The hollow shaft of a robot joint takes 4.2 N m at 3,025 rpm from motor to wave generator. z is in mm from the mounting face, rearward positive. From the front it meets:

- cam, bore 42, z -60 to -48, with six M3 screws on a 50 circle reaching z -43
- seal 45 x 58, lip at z -29
- bearing 40 x 52 x 7 from z -22, then a 1.5 snap ring
- brake disc with a 35.15 square hole, z 8.5 to 11.5, free to slide
- rotor, bore 34, z 20 to 42, with a 4 x 4 x 14 key centred at z 31
- loose spacer, bore 30.05, z 42 to 47.5, which passes the nut's clamping on to the rotor
- bearing 30 x 42 x 7 from z 47.5
- encoder hub, bore 30 to z 58.2, then a hole with one flat 13.05 off axis
- nut M28 x 1, z 59.6 to 62.6.

Inside are a 28 x 37 x 4 seal from z -60, a 28 ring to z -49 and a 22.5 tube. The shaft is pushed through seal and front bearing from the front. Yearly need: 400.

Strength is no issue: at the snap ring's groove, 38.5 over a 34 bore, 4.2 N m gives about 1 MPa. The seal decides the material. Its lip rubs at π x 0.045 x 3,025 / 60 = 7.1 m/s, so the shaft is 42CrMo4, induction hardened under the lip. Journals and pilots are ground in one holding, which keeps the cam true to the bearings.

The shaft enters from the front, so diameters fall rearward from a 56 flange that takes the cam's screws. A cone from 41.6 to 45 opens the seal's lip gently.

A square, 35 across flats, drives the brake disc and lets it slide. The key slot is 2.5 deep and leaves 2.5 of wall over the 24 bore. One flat along the thread drives the encoder hub, so the nut only clamps.

Behind the inner seal's 37 seat the bore is 34, to clear the ring on the tube, and it narrows to 24 before the rotor.

The part in build123d (millimetres):

```python
"""Motor sleeve."""

from math import dist
from build123d import *

MOTOR_REAR_Z = 44.5
SLIP = 0.03  # pilots, off the shaft
CLOSE = 0.01  # H6/h5, off the shaft: the cam's pilot, which helps to centre the wave generator within 0.02, and the encoder hub's seat
TIGHT = 0.01  # bearing journals, k5
LEAD_IN = 0.3
EDGE = 0.5
PITCH = {2: 0.4, 2.5: 0.45, 3: 0.5, 4: 0.7, 5: 0.8}
CAM_BOLTS = (50, 6, 0)
FRONT_BEARING = (40, 52, 7)  # 6808
REAR_BEARING = (30, 42, 7)  # 6806
SLEEVE_SEAL = (45, 58, 7)
TUBE_SEAL = (28, 37, 4)
SLEEVE_CONE = (41.6, 4.5)
CAM_BORE = 42
CAM_FRONT_Z = -60
CAM_REAR_Z = -48
SPIGOT_L = 2.5
SPIGOT_ROOM = SPIGOT_L + 0.5
FRONT_BEARING_Z = -22
RETAINER_Z = FRONT_BEARING_Z + FRONT_BEARING[2]
SQUARE_AF = 35
SQUARE_D = 39.6
SQUARE_Z = 5
ROTOR_Z = 20
ROTOR_L = 22
ROTOR_BORE = 34
ROTOR_REAR_Z = ROTOR_Z + ROTOR_L
KEY_W, KEY_L, KEY_DEPTH, KEY_Z = 4, 14, 2.5, 31
SLEEVE_FLANGE_D, SLEEVE_FLANGE_T = 56, 6
SLEEVE_FRONT_BORE, SLEEVE_BORE, SLEEVE_STEP_Z = 34, 24, -8
SNAP_GROOVE_D = 38.5
SNAP_GROOVE_W = 1.6
REAR_BEARING_Z = MOTOR_REAR_Z + SPIGOT_ROOM
HUB_Z = REAR_BEARING_Z + REAR_BEARING[2]
HUB_FLOOR_Z = 58.2
SLEEVE_REAR_Z = 62.6
ROTOR_SEAT_END_Z, HUB_SEAT_END_Z = ROTOR_REAR_Z - EDGE, HUB_FLOOR_Z - LEAD_IN
SLEEVE_M = 28
SLEEVE_FLAT = 13
MOTOR_SLEEVE = (
    [(CAM_BORE - CLOSE, CAM_FRONT_Z, EDGE), (CAM_BORE - CLOSE, CAM_REAR_Z), (SLEEVE_FLANGE_D, CAM_REAR_Z, LEAD_IN), (SLEEVE_FLANGE_D, CAM_REAR_Z + SLEEVE_FLANGE_T, LEAD_IN),
     (SLEEVE_SEAL[0], CAM_REAR_Z + SLEEVE_FLANGE_T), (SLEEVE_SEAL[0], FRONT_BEARING_Z - SLEEVE_CONE[1]), (SLEEVE_CONE[0], FRONT_BEARING_Z), (FRONT_BEARING[0] + TIGHT, FRONT_BEARING_Z),
     (FRONT_BEARING[0] + TIGHT, RETAINER_Z + 0.8), (SQUARE_D, RETAINER_Z + 0.8), (SQUARE_D, ROTOR_Z, EDGE), (ROTOR_BORE - SLIP, ROTOR_Z), (ROTOR_BORE - SLIP, ROTOR_SEAT_END_Z, EDGE),
     (REAR_BEARING[0] + TIGHT, ROTOR_SEAT_END_Z), (REAR_BEARING[0] + TIGHT, HUB_Z), (REAR_BEARING[0] - CLOSE, HUB_Z), (REAR_BEARING[0] - CLOSE, HUB_SEAT_END_Z, LEAD_IN),
     (SLEEVE_M, HUB_SEAT_END_Z), (SLEEVE_M, SLEEVE_REAR_Z, EDGE)],
    [(TUBE_SEAL[1], CAM_FRONT_Z, EDGE), (TUBE_SEAL[1], CAM_FRONT_Z + TUBE_SEAL[2]), (SLEEVE_FRONT_BORE, CAM_FRONT_Z + TUBE_SEAL[2]), (SLEEVE_FRONT_BORE, SLEEVE_STEP_Z - 5),
     (SLEEVE_BORE, SLEEVE_STEP_Z), (SLEEVE_BORE, SLEEVE_REAR_Z)])
SNAP_GROOVE = (SNAP_GROOVE_D, RETAINER_Z, SNAP_GROOVE_W)


def angles(circle):
    _, count, first, *step = circle
    return [first + k * (step[0] if step else 360 / count) for k in range(count)]


def on(circle, z, facing=1):
    """The places of a hole circle on a face at z that looks rearward (1) or forward (-1)."""
    return [Rot(0, 0, angle) * Pos(circle[0] / 2, 0, z) * Rot(0 if facing > 0 else 180, 0, 0) for angle in angles(circle)]


def contours(section):
    """The outer and the inner contour of a turned section, with their chamfers worked in."""
    outer, inner = section
    loop, points = [*outer, *inner[::-1]], []
    for k, (d, z, *edge) in enumerate(loop):
        ends = [(d, z)]
        if edge:
            ends = []
            for next_d, next_z, *_ in (loop[k - 1], loop[(k + 1) % len(loop)]):
                share = edge[0] / dist((d / 2, z), (next_d / 2, next_z))
                ends.append((d + (next_d - d) * share, z + (next_z - z) * share))
        points.append(ends)
    return sum(points[:len(outer)], []), sum(points[len(outer):], [])[::-1]


def half_section(section):
    outer, inner = contours(section)
    with BuildSketch(Plane.XZ) as sketch:
        Polygon(*[(d / 2, z) for d, z in outer + inner[::-1]], align=None)
    return sketch.sketch


def ring_section(bore, outside, z, length, chamfer=0):
    edge = (chamfer,) if chamfer else ()
    return half_section([[(d, z, *edge), (d, z + length, *edge)] for d in (outside, bore)])


def groove_section(groove):
    root, z, width = groove
    return ring_section(root, root + 6, z, width)


def tap_drill_depth(m, thread):
    return thread + 3 * PITCH[m]


def tapped_hole(m, thread, through=False):
    """A chamfered thread at each current location; a blind one runs out in its tap drill."""
    core, floor = m - PITCH[m], thread if through else tap_drill_depth(m, thread)
    wall = [(m, -thread)] if through else [(core, -floor), (core, -thread), (m, -thread)]
    with BuildPart() as hole:
        revolve(half_section(([*wall, (m, -LEAD_IN), (m + 4 * LEAD_IN, LEAD_IN)], [(0, -floor), (0, LEAD_IN)])), Axis.Z)
    add(hole.part, mode=Mode.SUBTRACT)


def flats(distance, circle=(0, 1, 0)):
    """What lies beyond a flat at each angle of a hole circle."""
    with BuildSketch() as sketch:
        with Locations(*on((2 * distance, *circle[1:]), 0)):
            Rectangle(distance / 2, distance, align=(Align.MIN, Align.CENTER))
    return sketch.sketch


with BuildPart() as sleeve:
    revolve(half_section(MOTOR_SLEEVE), Axis.Z)
    revolve(groove_section(SNAP_GROOVE), Axis.Z, mode=Mode.SUBTRACT)
    extrude(Pos(Z=HUB_SEAT_END_Z) * flats(SLEEVE_FLAT), amount=SLEEVE_REAR_Z - HUB_SEAT_END_Z, mode=Mode.SUBTRACT)
    with BuildSketch(Plane.XY.offset(SQUARE_Z)):
        Circle(SQUARE_D)
        Rectangle(SQUARE_AF, SQUARE_AF, mode=Mode.SUBTRACT)
    extrude(amount=ROTOR_Z - SQUARE_Z, mode=Mode.SUBTRACT)
    with BuildSketch(Plane.YZ.offset(ROTOR_BORE / 2)):
        with Locations((0, KEY_Z)):
            SlotOverall(KEY_L, KEY_W, rotation=90)
    extrude(amount=-KEY_DEPTH, mode=Mode.SUBTRACT)
    with Locations(*on(CAM_BOLTS, CAM_REAR_Z, -1)):
        tapped_hole(3, SLEEVE_FLANGE_T, through=True)

result = sleeve.part
```
